The forearm of a palletizing robot swings between two prongs of its lower arm. This pin is the elbow's axle. All positions are from the forearm's middle plane.

- Forearm hub: 66 mm bore, faces at ±91 mm; the pin must not turn or creep in it
- One taper roller bearing 32013 (65 x 100 x 23) in each prong, with its outer end at ±138 mm
- Caps close the prongs just beyond the bearings; the pin must not touch them
- Near side: a shaft seal runs on an 80 mm surface, from 104.5 to 114.5 mm
- Far side: a separate sleeve, 24 mm long, fills the space between hub and bearing
- The pin enters from the near side through the prong's 100 mm bore, and depot fitters must be able to draw it out again
- Radial load up to 90 kN, shared by both bearings
- 150 a year

Since the pin must sit tight in the hub yet pass through it from one side, its diameters grow from the far end. A 65.02 mm journal leads and clears the 66 mm bore. A 66.04 mm seat follows and is pressed in. An 80 mm collar then stops on the hub's near face.

That collar is 24 mm long. It carries the near seal, and its other end is the bearing's shoulder at 115 mm.

Between ±45.5 mm the seat is relieved to 65.7 mm, so only two lands are pressed. The pin is 274 mm long and ends 1 mm inside each bearing's outer end, clear of the caps. An M24 thread in each end, 30 mm deep, takes a puller. In H7/r6 the seat is 13 to 62 µm larger than the bore. At the tight end about 60 MPa presses on 88 mm of lands, and with a friction of 0.12 the pin needs some 130 kN to draw. An M16 screw of class 8.8 bears only 91 kN, and one of class 12.9 bears 152 kN, which leaves too little for a seat that has rusted. An M24 screw of class 10.9 bears 293 kN.

The far journal is the weakest place: 45 kN acts 35.5 mm from the hub's face, which gives 59 MPa on 65 mm. The pin is turned from 42CrMo4, and seat, journals and collar are ground. The collar is plunge-ground, since turning marks would carry grease past the seal's lip.

The part in FreeCAD (millimetres):

```python
"""Elbow pin."""

import math

import FreeCAD as App
import Part
from FreeCAD import Vector


class Bearing:
    def __init__(self, bore, width):
        self.bore = bore
        self.width = width


class Fork:
    """A pivot whose pin is tight in the middle member, with a taper roller bearing and a cap in each prong."""

    def __init__(self, bearing, middle, face, spigot, seal):
        self.bearing = bearing
        self.middle = middle  # half width of the middle member
        self.face = face  # half width over the prongs
        self.spigot = spigot  # how far a cap reaches in
        self.seal = seal

    @property
    def seat(self):
        """The middle member's bore, which the pin's leading journal passes freely."""
        return self.bearing.bore + 1


PITCH = {3: 0.5, 4: 0.7, 5: 0.8, 6: 1, 8: 1.25, 10: 1.5, 12: 1.75, 16: 2, 20: 2.5, 24: 3}
TAP_DRILL = {3: 2.5, 4: 3.3, 5: 4.2, 6: 5, 8: 6.8, 10: 8.5, 12: 10.2, 16: 14, 20: 17.5, 24: 21}
DRILL_POINT = 140
LEAD_IN = 1
TIGHT = 0.02  # close fits on journals and pilots, and light press fits
PIN_PRESS = 0.04  # steel pins in iron castings, H7/r6
B32013 = Bearing(65, 23)
ELBOW_PIVOT = Fork(B32013, 91, 146, 8, Bearing(80, 10))
PULLER, PULLER_DEEP = 24, 30  # thread in both ends of the pin, to draw it in and out against the press fit


def turned(profile):
    """A solid of revolution about Z from (radius, height)."""
    points = [Vector(r, 0, z) for r, z in profile]
    section = Part.Face(Part.makePolygon(points + points[:1]))
    return section.revolve(Vector(0, 0, 0), Vector(0, 0, 1), 360)


def point_height(d):
    return d / 2 / math.tan(math.radians(DRILL_POINT / 2))


def tapped(size, depth):
    """A blind thread, drilled three pitches deeper."""
    core = TAP_DRILL[size]
    deep = depth + 3 * PITCH[size]
    return turned([(0, 0), (size / 2, 0), (size / 2, -depth), (core / 2, -depth), (core / 2, -deep), (0, -deep - point_height(core))])


def eased(profile, *where, size=0.5):
    """The profile with a chamfer at the corners of those numbers."""
    out = []
    for k, p in enumerate(profile):
        if k not in where:
            out.append(p)
            continue
        for q in (profile[k - 1], profile[(k + 1) % len(profile)]):
            run = math.hypot(q[0] - p[0], q[1] - p[1])
            out.append((p[0] + (q[0] - p[0]) * size / run, p[1] + (q[1] - p[1]) * size / run))
    return out


def spacer_long(pivot):
    return pivot.face - pivot.spigot - pivot.bearing.width - pivot.middle


def pin_profile(pivot):
    """Journals m6 for the bearings, a collar that stops on the middle member and carries the near seal, and a seat that is pressed in."""
    journal, seat, collar = (pivot.bearing.bore + TIGHT) / 2, (pivot.seat + PIN_PRESS) / 2, pivot.seal.bore / 2
    half, middle, shoulder = pivot.face - pivot.spigot - 1, pivot.middle, pivot.middle + spacer_long(pivot)
    return eased([(0, -half), (journal, -half), (journal, LEAD_IN - middle), (seat, 3 * LEAD_IN - middle), (seat, middle), (collar, middle), (collar, shoulder), (journal, shoulder), (journal, half), (0, half)], 1, 6, 8, size=LEAD_IN)


def pin_relief(pivot):
    """Between the seat's two lands: diameter, from, to."""
    return pivot.seat - 0.3, -pivot.middle / 2, pivot.middle / 2


def ring(bore, outer, high):
    return Part.makeCylinder(outer / 2, high).cut(Part.makeCylinder(bore / 2, high))


pivot = ELBOW_PIVOT

profile, (relief, low, high) = pin_profile(pivot), pin_relief(pivot)
pin = turned(profile)
pin = pin.cut(ring(relief, pivot.seal.bore, high - low).translated(Vector(0, 0, low)))

thread = tapped(PULLER, PULLER_DEEP)
pin = pin.cut(thread.translated(Vector(0, 0, profile[-1][1])))
pin = pin.cut(thread.rotated(Vector(0, 0, 0), Vector(1, 0, 0), 180).translated(Vector(0, 0, profile[0][1])))

result = pin
Part.show(result)
```
